A robot's turret may turn 1° past 180° either way before it is stopped, and a sliding block on the fixed base makes that possible: a finger on the turret pushes it along a straight bar until it meets a polyurethane ring. The bar is 24 mm thick and lies 376 mm from the turning axis; measured from the bar's own axis, the finger is 44 mm wide and its underside passes 28 mm above, while the trough round the bar is 50 to 52 mm wide with its floor 24 mm below. The rings' faces stand 172 mm apart, the push reaches 21 kN at the drive's peak torque, the hall is dusty, and 300 are needed a year.

Two lengths have to agree here. With an upright 44 mm long against the turret's 44 mm finger, the block must move 22 + 22 mm, plus 6.6 mm for the extra degree at 376 mm radius: about 51 mm each way. Between rings 172 mm apart that leaves 70 mm for the body.

I mill it from C45. The upright rises 57 mm above the bar's axis, so it overlaps the finger by 29 mm. At its root, 46 x 44 mm, the push bends it with 21 kN × 24.5 mm, about 35 MPa. Radii of 8.5 mm ease the two inner corners.

The bore is 24.5 mm, loose enough to slide in dust. The body is 46 mm thick, so the trough's walls, 2 to 3 mm away on each side, keep it upright. It hangs 22 mm below the bar's axis and clears the floor by 2 mm.

The part in build123d (millimetres):

```python
"""Stop dog, drawn on its side: x runs along the bar, y is up, and z runs across from one side face, so the bar's axis lies at y = 0, z = 23.
DOG_TOP and STOP_BAR_Z are heights above the hall's floor."""

from build123d import *

UP = (0, 0, 1)
FAR = (0, 1, 0)
AHEAD = (1, 0, 0)
DOG = (46, 70, 44)
DOG_FINGER = 44
DOG_TOP = 303
STOP_BORE = 24.5
STOP_BAR_Z = 246


def facing(point, way=UP):
    """A place whose z points that way."""
    return Plane(point, x_dir=FAR if abs(way[0]) > 0.9 else AHEAD, z_dir=way).location


def outline(points, r=0):
    """A polygon with round corners; r is one radius, or one for each corner."""
    with BuildSketch() as sketch:
        turn = sum(a[0] * b[1] - a[1] * b[0] for a, b in zip(points, [*points[1:], points[0]]))
        Polygon(*(points if turn > 0 else points[::-1]), align=None)
        for point, radius in zip(points, r if isinstance(r, tuple) else [r] * len(points)):
            if radius:
                fillet(sketch.vertices().sort_by_distance((*point, 0))[0], radius)
    return sketch.sketch


def cut(places, tool):
    add([p * tool for p in places], mode=Mode.SUBTRACT)


def hole(places, d, depth, above=0):
    """Plain holes, or round faces cleared of their stock."""
    cut(places, Solid.make_cylinder(d / 2, depth + above, Plane((0, 0, -depth))))


def dog_outline():
    """Along its bar and up."""
    (_, long, high), finger, top = DOG, DOG_FINGER / 2, DOG_TOP - STOP_BAR_Z
    side = [(long / 2, -high / 2), (long / 2, high / 2 - 4), (finger, high / 2 - 4), (finger, top)]
    return outline(side + [(-x, y) for x, y in side[::-1]], (2, 2, 8.5, 3, 3, 8.5, 2, 2))


DOG_BORE = facing((DOG[1] / 2, 0, DOG[0] / 2), AHEAD)

with BuildPart() as dog:
    extrude(dog_outline(), DOG[0])
    hole([DOG_BORE], STOP_BORE, DOG[1])

result = dog.part
```
